This part holds a belt pulley's shaft at the end of a linear axis. Datum: beam end face x = 0, middle y = 0, base z = 0.

- Beam: M4 threads at y ±13.5, z 9 and 37.5; 3 mm dowels at y ±13.5, z 25.5.
- Shaft along y at x 24, z 25.5. Two flanged bearings, 12 × 24 × 6, flange 26.5 × 1.5 at the outer end; inner end faces 34.6 apart; 0.2 total float.
- Pulley: 34 diameter, 19 long, centred. The unit must come off the beam with it fitted.
- Belt, 15 wide, passes at z 38.0–41.8 and 9.2–13.0.
- Motor flange at y −24: spigot 30 h6 × 2, true to the shaft; M4 screws on 22 × 30.
- Cover: roof rests at z 44.5, 49 × 49 inside, narrowing to 47.5 at its screw pads; M3 screws at x 5 and 43, z 14, both sides.
- Pegs, 3 mm: x 18.5 and 29.5, z 8, both sides; y ±4.5, z 30 in the beam face.
- Loads: belt 840 N towards the beam; motor torque 4 N m, overhang 3 N m.
- 3,000 a year.

A U shape suits a pulley between two bearings, so I saw the block from a U extrusion in 6063-T6 and mill the rest. The web is 5 thick and the cheeks 6.5, with 35 between them. The belt's pull runs straight along the cheeks to the beam.

The pulley leaves 8 mm beside each cheek. An M4 head is 7 wide, so the four screws go in past the fitted pulley and clamp the web alone.

Both bearing seats are cut in one set-up. The outer rings slide in a 24 H7 bore, and their flanges stop on shoulders 43.4 apart. The flanges' inner faces are 43.6 apart, which gives the 0.2 float.

The motor face and its 30 H7 pilot belong to the same set-up, so the motor lines up with the shaft. The pilot is 2.3 deep, down to the bearing's shoulder, but the bearing's flange fills its middle up to 0.7 below the motor face. A full spigot, 2 long, would strike the bearing by 1.3. I therefore ask the motor flange's designer to bore it to 27, 3 deep from the spigot's end. That leaves the spigot as a ring 1.5 thick, and the pilot is drawn to suit: the ring passes the bearing's 26.5 flange with 0.25 all round, and ends 0.3 short of the shoulder. The M4 threads use the cheek's full 6.5. Two windows, 19 × 5.4, pass the belt with about 0.8 above and below. The cheeks are relieved by 0.4 for the cover's pads.

The part in CadQuery (millimetres):

```python
"""Bearing block."""

import math
import cadquery as cq

SIDES = (-1, 1)
LEAD_IN = 0.4  # chamfer at the mouth of a seat
CLEAR = {3: 3.4, 4: 4.5, 5: 5.5}  # clearance holes, ISO 273
CORE = {3: 2.5, 4: 3.3, 5: 4.2}  # tap drills
BEAM_R = 0.5
PORT_Y = 13.5
WEB_PORT_Z = 37.5
FOOT_PORT_Z = 9
DOWEL_D = 3
DOWEL_FIT = 0.02
AXIS_IN, AXIS_Z = 24, 25.5  # from the end of the beam, and above the base
SHOULDER_AT, SHOULDER_CHAMFER = 17.3, 0.3  # from the middle to each bearing's inner end; chamfer at the mouth of its seat
BEARING_D = 24
BEARING_W = 6
BEARING_FLANGE_T = 1.5
HOUSING_D = BEARING_D + 0.01
CLIP_AT = SHOULDER_AT + BEARING_W
END_FLOAT = 0.2  # of shaft and bearings, between the two shoulders of the block
FLANGE_BORE_D, FLANGE_BORE_AT = 27, CLIP_AT - BEARING_FLANGE_T - END_FLOAT / 2
BLOCK_L, BLOCK_W, BLOCK_Z0, BLOCK_Z1 = 47, 48, 2, 44.5
BLOCK_GAP, BLOCK_WEB = 35, 5  # its four screws clamp the web alone, and pass beside the fitted pulley
WINDOW_W, WINDOW_H, WINDOW_R, WINDOW_OFF = 19, 5.4, 2.2, 14.4  # belt windows, above and below the axis
BLOCK_THREAD, BLOCK_DRILL = 7.3, 8.5  # for the hood's screws
RELIEF_OFF, RELIEF_Z, RELIEF_DEPTH, RELIEF_R = 15, 17, 0.4, 3  # clears the draft of the hood's pads
PEG_HOLE_D = 3.2
MOTOR_SIDE = -1
PILOT_D, PILOT_LEAD_IN = 30, 0.5  # H7, down to the shoulder of the bearing; the motor's spigot is a ring, bored to 27 to pass the bearing's flange
MOTOR_SCREW_OFF, MOTOR_SCREW_UP = 11, 15  # four M4 through the cheek, on 22 x 30 about the shaft
BUFFER_Z = 30
BUFFER_PEG_Y = 4.5
HOOD_SCREW_OFF = 19
HOOD_SCREW_Z = 14
HOOD_SCREW_X = [AXIS_IN + side * HOOD_SCREW_OFF for side in SIDES]
TRAY_PEG_OFF = 5.5
TRAY_PEG_Z = 8


def tan(degrees):
    return math.tan(math.radians(degrees))


def mirrored(*points):
    return [(side * a, b) for a, b in points for side in SIDES]


PORTS = mirrored((PORT_Y, WEB_PORT_Z), (PORT_Y, FOOT_PORT_Z))
DOWELS = mirrored((PORT_Y, AXIS_Z))
MOTOR_HOLES = mirrored(*[(MOTOR_SCREW_OFF, AXIS_Z + sz * MOTOR_SCREW_UP) for sz in SIDES])


def tapped(d, thread, drill):
    """A blind tapped hole that runs down from z = 0: the thread, the drill below it and its point."""
    tip = CORE[d] / 2 / tan(70)
    return (
        cq.Workplane("XZ")
        .polyline([(0, 0), (0, -drill - tip), (CORE[d] / 2, -drill), (CORE[d] / 2, -thread), (d / 2, -thread), (d / 2, 0)])
        .close()
        .revolve(360, (0, 0), (0, 1))
        .val()
    )


def cheek(side):
    """The outer face of a cheek, with its origin below the shaft and y upwards."""
    return cq.Workplane(cq.Plane((AXIS_IN, side * BLOCK_W / 2, 0), (-side, 0, 0), (0, side, 0)))


gap = cq.Workplane("XY", origin=(BLOCK_WEB, 0, BLOCK_Z0)).box(BLOCK_L, BLOCK_GAP, BLOCK_Z1 - BLOCK_Z0, centered=(False, True, False))
block = (
    cq.Workplane("XY", origin=(0, 0, BLOCK_Z0))
    .box(BLOCK_L, BLOCK_W, BLOCK_Z1 - BLOCK_Z0, centered=(False, True, False))
    .cut(gap)
    .edges("|Z and (not <X)")
    .fillet(BEAM_R)
)

windows = (
    cq.Workplane("YZ")
    .pushPoints([(0, AXIS_Z + side * WINDOW_OFF) for side in SIDES])
    .rect(WINDOW_W, WINDOW_H)
    .extrude(BLOCK_WEB)
    .edges("|X")
    .fillet(WINDOW_R)
)
block = block.cut(windows)
block = block.newObject([e for w in block.faces("<X").val().innerWires() for e in w.Edges()]).chamfer(LEAD_IN)

# one bore for both bearings, with a shoulder for each flange
seat_r, flange_r, pilot_r = HOUSING_D / 2, FLANGE_BORE_D / 2, PILOT_D / 2
end = BLOCK_W / 2
cone_at = FLANGE_BORE_AT - SHOULDER_CHAMFER  # one cone leads into both steps
bore = (
    cq.Workplane("XY", origin=(AXIS_IN, 0, AXIS_Z))
    .polyline([
        (0, MOTOR_SIDE * end),
        (pilot_r + PILOT_LEAD_IN, MOTOR_SIDE * end),
        (pilot_r, MOTOR_SIDE * (end - PILOT_LEAD_IN)),
        (pilot_r, MOTOR_SIDE * FLANGE_BORE_AT),
        (seat_r + SHOULDER_CHAMFER, MOTOR_SIDE * FLANGE_BORE_AT),
        (seat_r, MOTOR_SIDE * cone_at),
        (seat_r, -MOTOR_SIDE * cone_at),
        (seat_r + SHOULDER_CHAMFER, -MOTOR_SIDE * FLANGE_BORE_AT),
        (flange_r, -MOTOR_SIDE * FLANGE_BORE_AT),
        (flange_r, -MOTOR_SIDE * (cone_at + flange_r - seat_r)),
        (seat_r + end - cone_at, -MOTOR_SIDE * end),
        (0, -MOTOR_SIDE * end),
    ])
    .close()
    .revolve(360, (0, 0), (0, 1))
)
block = block.cut(bore)
block = block.copyWorkplane(cheek(MOTOR_SIDE)).pushPoints(MOTOR_HOLES).hole(4, BLOCK_W / 2)

block = (
    block.copyWorkplane(cq.Workplane(cq.Plane((0, 0, 0), (0, -1, 0), (-1, 0, 0))))  # the face that meets the beam
    .pushPoints(PORTS)
    .hole(CLEAR[4], BLOCK_WEB)
    .pushPoints(DOWELS)
    .cskHole(DOWEL_D - DOWEL_FIT, DOWEL_D + 2 * LEAD_IN, 90, BLOCK_WEB)
    .pushPoints(mirrored((BUFFER_PEG_Y, BUFFER_Z)))
    .cskHole(PEG_HOLE_D, PEG_HOLE_D + 2 * LEAD_IN, 90, BLOCK_WEB)
)

for side in SIDES:
    block = (
        block.copyWorkplane(cheek(side))
        .pushPoints(mirrored((TRAY_PEG_OFF, TRAY_PEG_Z)))
        .cskHole(PEG_HOLE_D, PEG_HOLE_D + 2 * LEAD_IN, 90, BLOCK_W / 2)
    )

hood_screw = tapped(3, BLOCK_THREAD, BLOCK_DRILL)
hood_screws = [
    hood_screw.moved(cq.Location((x, side * BLOCK_W / 2, HOOD_SCREW_Z), (-side * 90, 0, 0)))
    for x in HOOD_SCREW_X
    for side in SIDES
]
block = block.cut(cq.Compound.makeCompound(hood_screws))

for side in SIDES:
    relief = (
        cq.Workplane("XZ", origin=(AXIS_IN, side * BLOCK_W / 2, 0))
        .pushPoints(mirrored((RELIEF_OFF + BLOCK_L / 2, RELIEF_Z + BLOCK_Z1 / 2)))
        .rect(BLOCK_L, BLOCK_Z1)
        .extrude(side * RELIEF_DEPTH)
        .edges("|Y")
        .fillet(RELIEF_R)
    )
    block = block.cut(relief)

result = block
```
